Four flat blades, each 2.66 mm thick, carry 300 mm wafers in a stack. This piece separates the roots of two neighbouring blades and passes vacuum between them. Positions are from the vacuum port's axis, with y toward the wafer.

- Blades repeat every 10 mm.
- Blade roots are 88 mm wide, and their rear edge is at y = -8.8.
- M3 clamp screws pass at (±34, -1) and (±22, 8), and 3 mm dowels at (±22, -3).
- The port in each blade is 2.4 mm across, in a flat face without a seal seat. Vacuum is 60 kPa.
- The wafer's edge comes to y = 22, and the blade tips are at y = 223. The tips must stay parallel.
- Each wafer weighs 0.128 kg and accelerates at 3 m/s².
- Static charge must pass from blade to blade.

We need 300 a year.

The thickness follows from the pitch: 10 - 2.66 = 7.34 mm. Parallel faces matter most. The blade's root covers 22.8 mm of the seat's depth, and an error of 0.01 mm across that moves the tip by about 0.1 mm. I mill the block from 6061-T6 on both sides and mask both blade seats when it is anodised, so charge can cross.

The block is as wide as the roots, 88 mm, and ends at y = 14, which is 8 mm short of the wafer. Screw holes are 3.4 mm. Dowel holes are 3.02 mm, so the pins alone align the stack.

The blades have no seal seats, so this piece has one in each face round its 2.4 mm port: 6.2 mm across and 0.8 mm deep, for a 4 × 1 O-ring squeezed by 0.2 mm.

A 52 mm wide lip stands behind the upper blade, 0.2 mm from its edge. It ends 0.1 mm below that blade's top, so the screws clamp the blade and not the lip.

The model, in build123d:

```python
"""Blade spacer. The vacuum port's axis is at x = 0, y = 128, so y here is 128 more than in the brief; z counts up from the lower blade's top face."""

from types import SimpleNamespace as Sizes
from build123d import *

UP = (0, 0, 1)
DOWN = (0, 0, -1)
SIDES = (-1, 1)
CLEARANCE = {2.5: 2.9, 3: 3.4, 4: 4.5, 5: 5.5, 6: 6.6, 8: 9, 10: 11}
POINT = 0.3
SLIP = 0.02


def seats(points, way=UP):
    """Places on a face; way points out of the face."""
    return [Location(Plane(p, z_dir=way)) for p in points]


def outline(points, radius=0):
    """A polygon; a third number rounds that corner."""
    with BuildSketch() as sketch:
        Polygon(*[p[:2] for p in points], align=None)
        for p in points:
            if r := p[2] if len(p) > 2 else radius:
                fillet(sketch.vertices().sort_by_distance((p[0], p[1], 0))[0], r)
    return sketch.sketch


def rectangle(x0, x1, y0, y1, radius=0):
    return outline([(x0, y0), (x1, y0), (x1, y1), (x0, y1)], radius)


def pad(sketch, low, high, plane=Plane.XY, mode=Mode.ADD):
    extrude(plane.offset(low) * sketch, amount=high - low, dir=plane.z_dir, mode=mode)


def chamfered(profile):
    """(diameter, height[, chamfer]) corners as (radius, height) points."""
    corners, points = [Vector(p[0] / 2, p[1]) for p in profile], []
    for k, (p, c) in enumerate(zip(profile, corners)):
        around = (corners[k - 1], corners[(k + 1) % len(corners)])
        points += [c + (n - c).normalized() * p[2] for n in around] if len(p) > 2 else [c]
    return [(p.X, p.Y) for p in points]


def revolved(profile):
    with BuildPart() as body:
        with BuildSketch(Plane.XZ):
            Polygon(*chamfered(profile), align=None)
        revolve(axis=Axis.Z)
    return body.part


def sink(places, steps):
    """Holes of the section (diameter, height), from the bottom up."""
    cutter = revolved([(0, steps[0][1])] * (steps[0][0] > 0) + steps + [(0, steps[-1][1])])
    with Locations(*places):
        add(cutter, mode=Mode.SUBTRACT)


def drill(places, d, depth, blind=False):
    sink(places, [(0, -depth - POINT * d)] * blind + [(d, -depth), (d, 1)])


BLADE_PITCH = 10  # SEMI E1.9: the slots of a 300 mm pod
O_RING = Sizes(bore=4, cord=1, seat=6.2, deep=0.8)
BLADE_T = 2.66
ROOT_HALF, ROOT_Y, LIP_Y, LIP_HALF, PORT_Y, PORT_D = 44, (114, 142), 119, 26, 128, 2.4
SPACER_T = BLADE_PITCH - BLADE_T
CLAMP_HOLES = [(side * x, y) for side in SIDES for x, y in ((34, 127), (22, 136))]
BLADE_DOWEL_AT = [(side * 22, 125) for side in SIDES]


def port(low, high, *sealed):
    """The vacuum's way up the blade stack, with an O-ring seat in each face named."""
    drill(seats([(0, PORT_Y, high)]), PORT_D, high - low)
    for z, way in sealed:
        drill(seats([(0, PORT_Y, z)], way), O_RING.seat, O_RING.deep)


def root_plate(low, high):
    pad(rectangle(-ROOT_HALF, ROOT_HALF, *ROOT_Y), low, high)


def stack_holes(top, thickness):
    drill(seats([(*p, top) for p in CLAMP_HOLES]), CLEARANCE[3], thickness)
    drill(seats([(*p, top) for p in BLADE_DOWEL_AT]), 3 + SLIP, thickness)


with BuildPart() as spacer:
    root_plate(0, SPACER_T)
    pad(rectangle(-LIP_HALF, LIP_HALF, ROOT_Y[0], LIP_Y), SPACER_T, BLADE_PITCH - 0.1)  # the lip behind the blade
    port(0, SPACER_T, (0, DOWN), (SPACER_T, UP))
    stack_holes(SPACER_T, SPACER_T)

result = spacer.part
```
